Hundreds of times a day a thumb presses the top of a hand pipette. This part is what it touches.

The button sits on the plain upper end of a 2.5 mm steel rod, which has a 0.3 mm chamfer. Heights are from that end.

- It must stay on in use, yet pull off by hand when the pipette is calibrated, and go back on.
- Thumb force up to 40 N, straight down the rod.
- When the rod is fully down, a setting wheel can stand as close as 8.4 mm below the rod's end. The calibration screw in the wheel's middle, 10 mm across and with the rod running through it, can stand 1.5 mm higher, 6.9 mm below the rod's end. The button must not touch either.
- Comfortable for a bare or gloved thumb, with no sharp edge.
- Wiped with 70% ethanol.
- 50,000 a year.

A full press fit would hold but not come off by hand, and a slide fit would fall off. So the bore is 2.6 mm, loose on the rod, and three ribs only 0.3 mm wide and 4 mm long stand into it. The rod crushes each by 0.1 mm. The bore's mouth is flared by 0.3 mm to find the rod.

The rod's end meets the closed crown, so the ribs carry none of the thumb's force. On the 1.9 mm flat inside the chamfer 40 N is 14 MPa, which acetal bears. It also stands the ethanol, and the shape comes freely out of a two-part tool.

The socket is 5.5 mm deep, so the hub's lower end stays 2.9 mm above the wheel at its highest, and 1.4 mm above the calibration screw at its highest. The button is 18 mm across and 8.5 high, with a domed top and a rounded edge. It is widest at 5.8 mm above its foot, where the tool parts. Below that the underside is cored deep round the slim hub, which is 6 mm across at its root.

A shallow hollow, sloping from the rim down towards the hub's foot, would leave acetal up to 5.2 mm thick under the dome. About 3 mm is the usual limit, and beyond it the dome may sink or hide voids. The deep coring leaves 2.5 to 2.7 mm under the dome, and 3.1 mm where the hub joins it. Coring does not thin the crown over the rod's end, which would be 3.5 mm thick in a button 9 mm high. At 8.5 mm high it is 3 mm. The corner between hub and underside has a 0.3 mm radius, and the rim is rounded underneath too, where fingers pull the button off.

The part in FreeCAD (millimetres):

```python
"""Push button. Three fine ribs grip the plain rod, so that it pulls off by hand for calibration.

Here z = 0 is the hub's lower end, and the rod's end is at z = 5.5."""

import math
import FreeCAD as App
import Part
from FreeCAD import Vector

ROD_D = 2.5
GUIDE_D = ROD_D + 0.1
BUTTON_D = 18
BUTTON_H = 8.5
BUTTON_RIM_Z = 5.8
BUTTON_GRIP = 5.5
BUTTON_RIB_W, BUTTON_RIB_L, BUTTON_RIB_CRUSH = 0.3, 4, 0.1

r, bore = BUTTON_D / 2, GUIDE_D / 2

points = [(0, BUTTON_H), (0, BUTTON_GRIP), (bore, BUTTON_GRIP), (bore, 0.3), (bore + 0.3, 0), (2.9, 0), (3, 5.4)]
outline = Part.makePolygon([Vector(x, 0, z) for x, z in points])

neck = Vector(3, 0, 5.4)
rim_low = Vector(r - 1.8, 0, BUTTON_RIM_Z - 1.27)
rim_high = Vector(r - 1, 0, BUTTON_RIM_Z + 1.3)
top = Vector(0, 0, BUTTON_H)

# Underside cored round the hub, to leave 2.5 to 2.7 under the dome; radius 0.3 at the hub's root
root_mid = Vector(3.13, 0, 5.65)
hollow = Vector(3.4, 0, 5.7)

# Domed top, level at the axis
drop = top.z - rim_high.z
dome_r = (rim_high.x**2 + drop**2) / (2 * drop)
half = math.asin(rim_high.x / dome_r) / 2
dome_mid = Vector(dome_r * math.sin(half), 0, BUTTON_H - dome_r * (1 - math.cos(half)))

edges = [
    Part.Arc(neck, root_mid, hollow).toShape(),
    Part.makeLine(hollow, rim_low),
    Part.Arc(rim_low, Vector(r, 0, BUTTON_RIM_Z), rim_high).toShape(),
    Part.Arc(rim_high, dome_mid, top).toShape(),
]
profile = Part.Face(Part.Wire(outline.Edges + edges))
button = profile.revolve(Vector(0, 0, 0), Vector(0, 0, 1), 360)

rib_z = BUTTON_GRIP - BUTTON_RIB_L
rod = Part.makeCylinder(ROD_D / 2 - BUTTON_RIB_CRUSH, BUTTON_RIB_L + 2, Vector(0, 0, rib_z - 1))
rib = Part.makeBox(0.4, BUTTON_RIB_W, BUTTON_RIB_L, Vector(bore - 0.2, -BUTTON_RIB_W / 2, rib_z)).cut(rod)
ribs = [rib.rotated(Vector(0, 0, 0), Vector(0, 0, 1), angle) for angle in (0, 120, 240)]

result = button.multiFuse(ribs).removeSplitter()
Part.show(result)
```
